On the outside of a robot's wrist fork, a gripper's 24 V cable and two 6 mm air hoses must end at sockets that a fitter can plug into. The lines arrive along the fork's flat face, which has two M5 threads, 12 deep and 39 mm apart across their run. The panel socket screws into M16 × 1.5 and has an 18 mm body with a hexagon 19 mm across flats; the two air fittings screw into M10 × 1 and have 13 mm bodies with 14 mm hexagons. Two other cables pass 13 mm to the side of one thread and must not be touched. Expect a tug of 200 N on a plug. Production is 60 a year.

Two faces at right angles are all this needs, one on the fork and one across the lines. A 62 mm length sawn from 30 × 30 × 5 angle in 6063 gives both, and at 60 a year it takes only a drilling jig.

The three threads are cut straight into the upright leg, so the fittings need no nuts. They stand 21 and 18 mm apart, which leaves about 5 mm between their bodies, but just under 2 mm between the corners of their hexagons. An open spanner does not pass there, so the M16 socket goes in first, and the air fittings follow with a tubular spanner of at most 19.5 mm outside. Their height is 17 mm over the fork, so the lines pass 4 mm above the heads of the M5 screws behind them.

The end toward the passing cables reaches 10 mm beyond its screw and keeps 3 mm off them. A tug of 200 N at 12 mm above the foot pulls on only part of the leg. With 30 mm of its length bearing, it bends it with 2,400 / (30 × 5² / 6) = 19 MPa, far below the yield of 6063.

CAD program (FreeCAD, mm):

```python
"""Tool bracket."""

import FreeCAD as App
import Part
from FreeCAD import Vector

BRACKET_X, BRACKET_SPAN, BRACKET_LEG, BRACKET_T = 108, (-43, 19), 30, 5  # on the far fork plate, an angle that holds the tool's socket and air fittings
BRACKET_PORTS, BRACKET_LEVEL = {"tool": -30, "air 1": -9, "air 2": 9}, 17
BRACKET_SCREWS = [(BRACKET_X - 19, y) for y in (-30, 9)]
CLEARANCE = {3: 3.4, 4: 4.5, 5: 5.5, 6: 6.6, 8: 9, 10: 11, 12: 13.5, 16: 17.5}
UP, DOWN = Vector(0, 0, 1), Vector(0, 0, -1)


def make_tool_bracket():
    """Its corner is at the origin, its foot lies toward -x."""
    leg, t, (y0, y1) = BRACKET_LEG, BRACKET_T, BRACKET_SPAN

    def port(line, m):
        return Part.makeCylinder(m / 2, t, Vector(0, BRACKET_PORTS[line], BRACKET_LEVEL), Vector(-1, 0, 0))

    screws = [Part.makeCylinder(CLEARANCE[5] / 2, t, Vector(x - BRACKET_X, y, t), DOWN) for x, y in BRACKET_SCREWS]
    holes = screws + [port("tool", 16), port("air 1", 10), port("air 2", 10)]

    points = [(0, 0), (0, leg), (-t, leg), (-t, t), (-leg, t), (-leg, 0), (0, 0)]
    profile = Part.Face(Part.makePolygon([Vector(x, y0, z) for x, z in points]))
    return profile.extrude(Vector(0, y1 - y0, 0)).cut(holes)


result = make_tool_bracket()
Part.show(result)
```
